- Removable roof of a small quadcopter's body, over the electronics and both rear arm hinges. 100,000 a year.
- Datum: body centre at ground level; y toward the tail, z up.
- Upper shell's opening: a vee with 45° sides and its keel at z 29 (y −68), 17.5 (y −35) and 10.5 (y 0), never below z 26.5. Behind y 42 the cover meets the lower shell at z 22.5.
- Lower shell's screw sockets, 3.8 mm across, floors at z 21.7, for 1.7 x 6 mm thread-forming screws driven from below: (±6.5, −54.5), (±22.5, 21), (±29.3, 51.8).
- Rear hinges at (±45.6, 55.9): hollow posts with the same socket and screw, each with a disc of 4 mm bore to hold down, top z 25.2. Arms swing between z 18.2 and 27.2.
- Power button 18 x 8.5 mm at y 3.5; its flange, top z 38.5, needs 0.4 mm of lift.
- Battery tail: 31 mm wide, top z 28.8.
- Electronics reach z 32; warm air must escape.
- Each rear rotor lifts 0.6 N, 45 mm from its hinge.

The cover has to close the body and also hold the top of two hinges. I mould it in ABS with a 1.1 mm wall. The 45° edge lets it drop into the upper shell and centre itself.

Six hanging bosses, 3.7 mm at the tip, reach 0.8 mm below the seam into the lower shell's sockets, so they locate the cover before the screws pull it down. Two more pass through the hinge discs into the posts. Short wings on these press on the discs, and longer ribs spread the arm's load into the roof.

The button's opening is 18.4 x 8.9 mm, 0.2 mm clear all round. A pad under the roof ends at z 38.9 and stops the flange after its 0.4 mm of lift.

Six grooves fan out over each rear shoulder, 0.3 mm deep. Every second one has an 8 x 1 mm slit through it for the warm air. All openings suit a mould that opens straight up.

CAD program (build123d, mm):

```python
"""Top cover."""

import functools
import math
from bisect import bisect
from itertools import accumulate
from build123d import *

ROTOR_X, ROTOR_Y = 81.5, 83
SWEEP = 37  # arm to the cross axis
SEAM = 22.5  # the shells, the arm halves and the camera's axis meet at this height
PIVOT = -45  # fold axis along the arm
WALL = 1.1
DRAFT = 0.75  # bosses and core pins
END_DRAFT = 1.5  # nose and shoulder ends
SIGNS = [(1, -1), (-1, -1), (1, 1), (-1, 1)]
HANDS = [sx * sy for sx, sy in SIGNS]
HEADINGS = [sy * (SWEEP if sx > 0 else 180 - SWEEP) for sx, sy in SIGNS]
CORNERS = [Location((sx * ROTOR_X, sy * ROTOR_Y, 0), heading) for (sx, sy), heading in zip(SIGNS, HEADINGS)]
FRONT, REAR, ALL = (0, 1), (2, 3), (0, 1, 2, 3)
FOLDS = {FRONT: 90, REAR: 120}  # the front pods stop 22 further out, so that all four propellers stow side by side along the body
HULL_PLAN = [
    [(0, -73), (4, -73), (9, -73), (13.5, -73), (15, -73)],
    [(0, -66), (4.5, -66), (10, -66), (15.5, -66), (17.5, -66)],
    [(0, -54), (5, -54), (11, -54), (17.5, -54), (21, -54)],
    [(0, -35), (5, -35), (12, -35), (18.5, -35), (22.5, -35)],
    [(0, -15), (5, -15), (12, -15), (19, -15), (23, -15)],
    [(0, 2), (6, 2), (13, 2), (20.5, 2), (24.5, 2)],
    [(0, 15), (7, 15), (16, 16), (26, 19), (30, 18)],
    [(0, 26), (9, 26), (21, 28), (38, 36), (41, 34.5)],
    [(0, 35), (11, 35), (28, 39), (49.5, 47), (51.5, 45.5)],
    [(0, 41), (13, 41.5), (34, 48), (62.5, 59.5), (64.5, 58)],
    [(0, 46), (14, 47), (35, 55), (62, 68), (68, 70)],
    [(0, 51), (15, 51.5), (33, 60), (57, 73.5), (61, 76)],
    [(0, 53.5), (15, 54), (32, 61.5), (56, 74.5), (59.5, 77)]]
HULL_TOP = [
    (32, 32, 31.5, 30, 26.5), (34.5, 34.5, 33.5, 31.5, 27), (38, 37.5, 36.5, 33, 27.5), (40, 40, 38.5, 35, 28), (41.5, 41.5, 40, 36, 28.5),
    (41.5, 41.5, 40.5, 36.5, 29), (41, 41, 40, 36, 29), (40.5, 40, 38.5, 33.5, 28.5), (39, 38.5, 35.5, 31.5, 28), (37.5, 37, 33.5, 28.5, 26.5),
    (36.5, 35.5, 32, 28.5, 26.5), (34, 33.5, 31, 28, 26), (28, 28, 27.5, 26.5, 25)]
HULL_BELLY = [
    (19, 19, 19, 19.5, 21), (15, 15, 15, 16, 19), (11.5, 11.5, 11.5, 13, 18), (10.5, 10.5, 10.5, 12, 17.5), (10.5, 10.5, 10.5, 11.5, 17),
    (10.5, 10.5, 10.5, 11.5, 17), (10.5, 10.5, 10.5, 13, 18), (10.5, 10, 10.5, 16, 19), (10.5, 10, 13, 16, 18.5), (10.5, 10, 16, 16.5, 19),
    (10.5, 10, 16.5, 17, 19.5), (10.5, 10, 16.5, 17, 19.5), (16, 16, 19, 19.5, 20)]
NOSE, NOSE_FACE, CHIN_LEAN, SHOULDER_END = -68.5, -71, 21, -37
NOSE_FLAT, NOSE_SWEEP = 12, 22  # the nose rim is foremost at the seam, where the moulds part
COVER_KEEL = [(NOSE + 0.1, 29), (-61, 28.5), (-54, 22.5), (-45, 19.5), (-35, 17.5), (-15, 14), (0, 10.5), (12, 3.5), (22, -4), (33, -13.5), (43, -27)]
COVER_FLOOR, COVER_SKIRT = 26.5, 42  # behind this y the cover comes down to the seam
VENTS = [(22, 23.5, 52), (21.5, 27.8, 47), (21, 32, 43), (21, 36, 38), (21, 39.7, 30), (20.7, 43, 22)]  # middle and heading of each groove
VENT_GROOVE, VENT_SLIT, ENGRAVE = (16, 1.5), (8, 1), 0.3
NOSE_RIM = (17.2, 15.8, 34.2, 3.3)
SHOULDER = [(-96, 19, 16.5, 30.5, 3.5), (-86, 16.8, 16, 32.8, 3.5), (-75, 14.8, 16.2, 32.6, 4), (-65, 13.3, 16.5, 32.1, 4.5), (-55, 12, 16.7, 31.6, 5), (-45, 10.9, 16.7, 30.7, 5.5), (-35, 10, 16.7, 29.6, 5.5)]
SHOULDER_SHIFT, SHOULDER_BLEND = 0.4, 2
ARM_ROOT, ARM_HALF, ARM_TAPER = -43, 8.5, 0.08
SLIP = 0.1
SLOT_Z = (18.2, 27.2)
SLOT_L = {FRONT: 12, REAR: 22}
TAB_Z = (20.5, 25.3)
DISC_Z = 22.6
DISC_T = 2.6
LARGE = (1.7, 1.35, 3.5)
SPIGOT = 0.8  # an upper boss enters the lower one by this much
SHOULDER_SCREW = (-60.5, 6.5)
COVER_SCREWS = [(6.5, -54.5), (22.5, 21)]
BUTTON_Y = 3.5
BUTTON = (18, 8.5)
BUTTON_FLANGE = 38.5
BUTTON_PLAY = 0.4  # free lift, so that the cover never holds the switch down
PACK_Z = (12.8, 23.8)
TAIL_HALF, TAIL_Y, TAIL_TOP = 15.5, (47, 70.5), 28.8


def smooth(points):
    """The cubic spline that these control points pull on."""
    spans = len(points) - 3
    return Edge.make_bspline(points, [0] * 3 + [k / spans for k in range(spans + 1)] + [1] * 3, 3)


def inward(net, side):
    """For each control point, the way in that gives one unit of wall."""
    def way(i, j):
        cells = [(net[a + 1][b + 1] - net[a][b]).cross(net[a][b + 1] - net[a + 1][b]).normalized() * side for a in (i - 1, i) for b in (j - 1, j) if 0 <= a < len(net) - 1 and 0 <= b < len(net[0]) - 1]
        normal = sum(cells, Vector()).normalized()
        return normal * (len(cells) / sum(normal.dot(c) for c in cells))
    return [[way(i, j) for j in range(len(net[0]))] for i in range(len(net))]


def leaning(x, side, at=Location(), lean=END_DRAFT):
    """An end face at x that leans back from the seam."""
    return Plane(at * Pos(x, 0, SEAM) * Rot(0, 90 - side * lean, 0))


def cheeks(side, wall=0.0):
    """The planes that sweep the corners of the nose back."""
    return [leaning(-wall, side, Location((sx * NOSE_FLAT, NOSE_FACE, 0), sx * NOSE_SWEEP - 90), END_DRAFT if side > 0 else CHIN_LEAN) for sx in (1, -1)]


@functools.cache
def hull(side, wall=0.0):
    """Fuselage and rear shoulders in one loft, above (1) or below (-1) the seam. With a wall: the room inside, which runs past the seam."""
    lean = 0.25
    half = [[Vector(x, y, z) for (x, y), z in zip(plan, heights)] + [Vector(*plan[-1], SEAM)] for plan, heights in zip(HULL_PLAN, HULL_TOP if side > 0 else HULL_BELLY)]
    half.append([Vector(p.X, p.Y, SEAM) for p in half[-1]])
    for row in half[:-1]:
        row[-2] -= Vector(lean, 0, 0)
    half[-2] = [p - Vector(0, 0.6, 0) for p in half[-2]]
    net = [[Vector(-p.X, p.Y, p.Z) for p in row[:0:-1]] + row for row in half]
    if wall:
        net = [[Vector(p.X + w.X * wall, p.Y + w.Y * wall if i else p.Y, SEAM - side if p.Z == SEAM else p.Z + w.Z * wall) for p, w in zip(row, ways)] for i, (row, ways) in enumerate(zip(net, inward(net, side)))]
    rails, count = [smooth(column).geom_adaptor() for column in zip(*net)], 6 * (len(net) - 3)
    skin = Shell.make_loft([Wire([smooth([Vector(rail.Value(k / count)) for rail in rails])]) for k in range(count + 1)]).face()
    nose, *rim = sorted(skin.edges(), key=lambda e: e.bounding_box().max.Y)
    sill = Edge.make_line(nose @ 0, nose @ 1)
    whole = Solid(Shell([skin, Face(Wire([nose, sill])), Face(Wire([*rim, sill]))])).fix()
    front = leaning(-NOSE_FACE - 0.2 - wall, side, Location((0, 0, 0), -90), END_DRAFT if side > 0 else CHIN_LEAN) if wall else Plane.XZ.offset(-NOSE)
    for plane in (front, *(cheeks(side, wall) if wall else ()), *(leaning(SHOULDER_END - wall, side, CORNERS[k]) for k in REAR)):
        whole = whole.split(plane, Keep.BOTTOM)
    return whole


def arch(x, half, high, full, mid, lean):
    """Half a section across x, closed along the seam at height mid. full: 2 an ellipse, 6 nearly square."""
    turns = [k * math.pi / 400 for k in range(401)]
    rise = [abs(math.sin(t)) ** (2 / full) if 0 < k < 400 else 0 for k, t in enumerate(turns)]
    fine = [Vector(x, (half - lean * r) * math.copysign(abs(math.cos(t)) ** (2 / full), math.cos(t)), mid + high * r) for t, r in zip(turns, rise)]
    run, count = [0, *accumulate((b - a).length for a, b in zip(fine, fine[1:]))], 18
    spots = [(bisect(run, s := run[-1] * k / count) - 1, s) for k in range(1, count)]
    points = [fine[0], *(fine[i] + (fine[i + 1] - fine[i]) * ((s - run[i]) / (run[i + 1] - run[i])) for i, s in spots), fine[-1]]
    ways = [Vector(0, -lean, way * high).normalized() * (run[-1] / count) for way in (1, -1)]
    return Wire([Edge.make_spline(points, ways, parameters=list(range(count + 1)), scale=False), Edge.make_line(fine[-1], fine[0])])


def even(rows, count, sizes=4):
    """Rows at even steps, on curves that pass through the given ones and never overshoot them."""
    steps = [math.hypot(b[0] - a[0], max(abs(v - u) for u, v in zip(a[1:sizes], b[1:sizes]))) for a, b in zip(rows, rows[1:])]
    rates = [[(v - u) / h for u, v in zip(a, b)] for a, b, h in zip(rows, rows[1:], steps)]
    slopes = [rates[0], *([2 * p * q / (p + q) if p * q > 0 else 0 for p, q in zip(a, b)] for a, b in zip(rates, rates[1:])), rates[-1]]
    out = []
    for i in range(count):
        s, k = i * sum(steps) / (count - 1), 0
        while k < len(steps) - 1 and s > steps[k]:
            s, k = s - steps[k], k + 1
        t, h = s / steps[k], steps[k]
        out.append([(1 + 2 * t) * (1 - t) ** 2 * a + t * (1 - t) ** 2 * h * p + t * t * (3 - 2 * t) * b + t * t * (t - 1) * h * q for a, b, p, q in zip(rows[k], rows[k + 1], slopes[k], slopes[k + 1])])
    return out


def thinned(rows, wall):
    return [(x, half - wall, bottom + wall, top - wall, full) for x, half, bottom, top, full in rows]


def edged(row, radius):
    """Rows that round the edge of a loft that ends in this row."""
    x, *sizes = row
    return [thinned([(x - radius * (1 - math.sin(math.radians(a))), *sizes)], radius * (1 - math.cos(math.radians(a))))[0] for a in (0, 25, 50, 75)]


def half_loft(rows, side, room=False, mid=SEAM, count=20):
    """What lies above (1) or below (-1) the seam of the body through these rows. A room runs past the seam."""
    base, sections = mid - side * room, []
    for x, half, bottom, top, full in even(rows, count):
        high = (top if side > 0 else bottom) - base
        sections.append(arch(x, half, high, full, base, min(abs(high) * math.tan(math.radians(2.5)), half / 4)))
    return Solid.make_loft(sections)


@functools.cache
def shoulder(side, wall=0.0):
    """A front shoulder in its arm's frame, ending inside the fuselage."""
    whole = half_loft(thinned(SHOULDER, wall), side, bool(wall), count=12).moved(Pos(0, SHOULDER_SHIFT, 0))
    buried = Plane(CORNERS[2].inverse() * Plane.YZ.offset(8 - wall).location)
    return whole.split(leaning(SHOULDER_END - wall, side), Keep.BOTTOM).split(buried, Keep.TOP)


@functools.cache
def nose_rim(side):
    """The bead that frames the camera."""
    rows = [(-NOSE, *NOSE_RIM), *edged((-NOSE_FACE + 0.3, *NOSE_RIM), 1.7)]
    rim = half_loft(rows, side, count=8).split(leaning(-NOSE_FACE, side), Keep.BOTTOM)
    if side < 0:  # the chin recedes below a narrow land
        rim = rim.split(leaning(0.25 - NOSE_FACE, side, lean=CHIN_LEAN), Keep.BOTTOM)
    rim = rim.rotate(Axis.Z, -90)
    for plane in cheeks(side):
        rim = rim.split(plane, Keep.BOTTOM)
    return rim


@functools.cache
def body_skin(side):
    """The outside of the body: the front shoulders blend into the hull, and all four have rounded ends."""
    with BuildPart() as part:
        add([hull(side), *spread([shoulder(side)], FRONT)])
        off_seam = lambda e: abs(e.center().Z - SEAM) > 1 and e.center().Y > NOSE + 1
        fillet(part.edges().filter_by(lambda e: off_seam(e) and abs(e.center().X) < 30), SHOULDER_BLEND)
        fillet(part.edges().filter_by(lambda e: off_seam(e) and abs(e.center().X) > 40), 1)
        add(nose_rim(side))
    return part.part


@functools.cache
def body_room(side, wall=WALL):
    return hull(side, wall).fuse(*spread([shoulder(side, wall)], FRONT))


@functools.cache
def cover_zone():
    """All that belongs to the top cover."""
    keel = Edge.make_spline([(0, y, z) for y, z in COVER_KEEL])
    section = Face(Wire([keel, *Wire.make_polygon([keel @ 1, (0, COVER_KEEL[-1][0], 50), (0, COVER_KEEL[0][0], 50), keel @ 0], close=False).edges()]))
    vee = Solid.extrude(section, (80, 0, 80)) + Solid.extrude(section, (-80, 0, 80))
    return (vee & slab((-75, 75), (-75, 75), (COVER_FLOOR, 48))) + slab((-75, 75), (COVER_SKIRT, 85), (SEAM - 2, 48))


def slab(xs, ys, zs):
    return Solid.make_box(*(abs(b - a) for a, b in (xs, ys, zs)), Plane((min(xs), min(ys), min(zs))))


def peg(d, tip, root, at=(0, 0), draft=DRAFT):
    """A round boss or core pin, d across at the height tip, that thickens toward its root."""
    length = abs(tip - root)
    return Solid.make_cone(d / 2 + length * math.tan(math.radians(draft)), d / 2, length, Plane((*at[:2], root), z_dir=(0, 0, tip - root)))


def rib(xs, ys, tip, root, draft=0.6):
    """A rib that spans xs and ys at the height tip, and thickens toward its root."""
    (x0, x1), (y0, y1), grow = sorted(xs), sorted(ys), abs(tip - root) * math.tan(math.radians(draft))
    return Solid.make_loft([Wire.make_polygon([(x0 - g, y0 - g, z), (x1 + g, y0 - g, z), (x1 + g, y1 + g, z), (x0 - g, y1 + g, z)]) for g, z in ((grow, root), (0, tip))], ruled=True)


def handed(shape, hand):
    return shape if hand > 0 else shape.mirror(Plane.XZ)


def spread(shapes, arms=ALL):
    """Features drawn in the frame of an arm of hand 1, put at each of these arms."""
    return [handed(shape, HANDS[k]).moved(CORNERS[k]) for k in arms for shape in shapes]


def on_arm(k, x, y=0, z=0):
    """A point of arm k's frame, in the product's."""
    return tuple((CORNERS[k] * Pos(x, y * HANDS[k], z)).position)


def both(points):
    return [(side * x, y) for x, y in points for side in (1, -1)]


COVER_BOSSES = both(COVER_SCREWS) + [on_arm(k, *SHOULDER_SCREW)[:2] for k in REAR]
FLANKS = {arms: Location((PIVOT, 0, 0), -fold) * Location((0, -ARM_HALF + ARM_TAPER * (PIVOT - ARM_ROOT), 0), math.degrees(math.atan(ARM_TAPER))) for arms, fold in FOLDS.items()}  # of a folded arm


@functools.cache
def arm_way(arms):
    """What the front or rear shoulders give up to their arms: the mouth, the notch that is the open stop, and the slot whose round end is the folded stop."""
    radius = SEAM - SLOT_Z[0]
    with BuildPart() as slot:
        with BuildSketch(Plane.YZ):
            with Locations((0, SLOT_Z[0])):
                Rectangle(34, SLOT_Z[1] - SLOT_Z[0], align=Align.MIN)
        extrude(amount=SLOT_L[arms])
        fillet(slot.edges().filter_by(Axis.X).group_by(Axis.Y)[0], radius - 0.3)
    with BuildPart() as mouth:
        add(slab((PIVOT + 3, SHOULDER_END + 2), (-ARM_HALF, ARM_HALF + 0.1), SLOT_Z))
        fillet(mouth.edges().filter_by(Axis.X).group_by(Axis.Y)[-1], 3.2)
    notch = slab((ARM_ROOT, SHOULDER_END + 2), (ARM_HALF - 1, 13), (TAB_Z[0] - 0.2, TAB_Z[1] + 0.2))
    return spread([slot.part.moved(FLANKS[arms]), mouth.part, notch], arms)


@functools.cache
def battery_way():
    """The door in the tail that the battery passes."""
    with BuildPart() as part:
        with BuildSketch(Plane.XZ.offset(-TAIL_Y[0] + 1)) as door:
            wide = TAIL_HALF + 0.3
            Polygon((wide - 0.15, PACK_Z[0] - 0.25), (wide + 0.1, SEAM), (wide - 0.1, TAIL_TOP + 0.3), (0.1 - wide, TAIL_TOP + 0.3), (-wide - 0.1, SEAM), (0.15 - wide, PACK_Z[0] - 0.25), align=None)
            fillet(door.vertices().group_by(Axis.Y)[-1], 3.5)
            fillet(door.vertices().group_by(Axis.Y)[0], 2)
        extrude(amount=-14)
    return part.part


def hanging_boss(at):
    """A screw boss under the roof, with the spigot that locates it in the lower shell."""
    return peg(3.7, SEAM - SPIGOT, 42, at) - peg(LARGE[1] - 0.1, SEAM + 6, SEAM - SPIGOT, at)


def pivot_bosses(arms):
    """The upper half of each hinge: a boss that reaches through the disc into the post, with wings that keep the disc down and ribs that spread its load into the roof."""
    roof, disc, clear = 34, DISC_Z + DISC_T, SLOT_Z[1] + SLIP
    with BuildPart() as boss:
        add([hanging_boss((0, 0)), rib((-2.9, 2.9), (-0.45, 0.45), disc, roof), rib((-0.45, 0.45), (-2.9, 2.9), disc, roof)])
        add([rib((-6, 9), (-0.45, 0.45), clear, roof), rib((-0.45, 0.45), (0, 13), clear, roof)])
        add(peg(LARGE[1] - 0.1, SEAM + 6, SEAM - SPIGOT), mode=Mode.SUBTRACT)
    placed = boss.part.moved(Pos(PIVOT, 0, 0))
    return spread([placed & shoulder(1, WALL / 2)], arms) if arms == FRONT else [one & hull(1, WALL / 2) for one in spread([placed], arms)]


with BuildPart() as part:
    add(body_skin(1))
    add(body_room(1), mode=Mode.SUBTRACT)
    add(cover_zone(), mode=Mode.INTERSECT)
    with BuildPart(mode=Mode.PRIVATE) as inside:  # bosses and the button's guide
        with BuildSketch(Plane.XY.offset(BUTTON_FLANGE + BUTTON_PLAY)):
            with Locations((0, BUTTON_Y)):
                SlotOverall(BUTTON[0] + 2.6, BUTTON[1] + 2.6, rotation=90)
        extrude(amount=4)
        add([hanging_boss(at) for at in COVER_BOSSES])
        add(hull(1, WALL / 2), mode=Mode.INTERSECT)
    add(inside.part)
    add([*arm_way(REAR), battery_way()], mode=Mode.SUBTRACT)
    add(pivot_bosses(REAR))
    with BuildSketch(Plane.XY.offset(BUTTON_FLANGE - 1)):
        with Locations((0, BUTTON_Y)):
            SlotOverall(BUTTON[0] + 0.4, BUTTON[1] + 0.4, rotation=90)
    extrude(amount=6, mode=Mode.SUBTRACT)
    # Six grooves fan out over each rear shoulder; every second one has a slit through it
    places = [[Location((side * x, y), 90 + side * (heading - 90)) for x, y, heading in VENTS] for side in (1, -1)]
    with BuildPart(mode=Mode.PRIVATE) as grooves:
        with BuildSketch(Plane.XY.offset(30)):
            with Locations(places[0] + places[1]):
                SlotOverall(*VENT_GROOVE)
        extrude(amount=12)
        add(hull(1, ENGRAVE), mode=Mode.SUBTRACT)
    add(grooves.part, mode=Mode.SUBTRACT)
    with BuildSketch(Plane.XY.offset(30)):
        with Locations(places[0][1::2] + places[1][1::2]):
            SlotOverall(*VENT_SLIT)
    extrude(amount=12, mode=Mode.SUBTRACT)

result = part.part
```
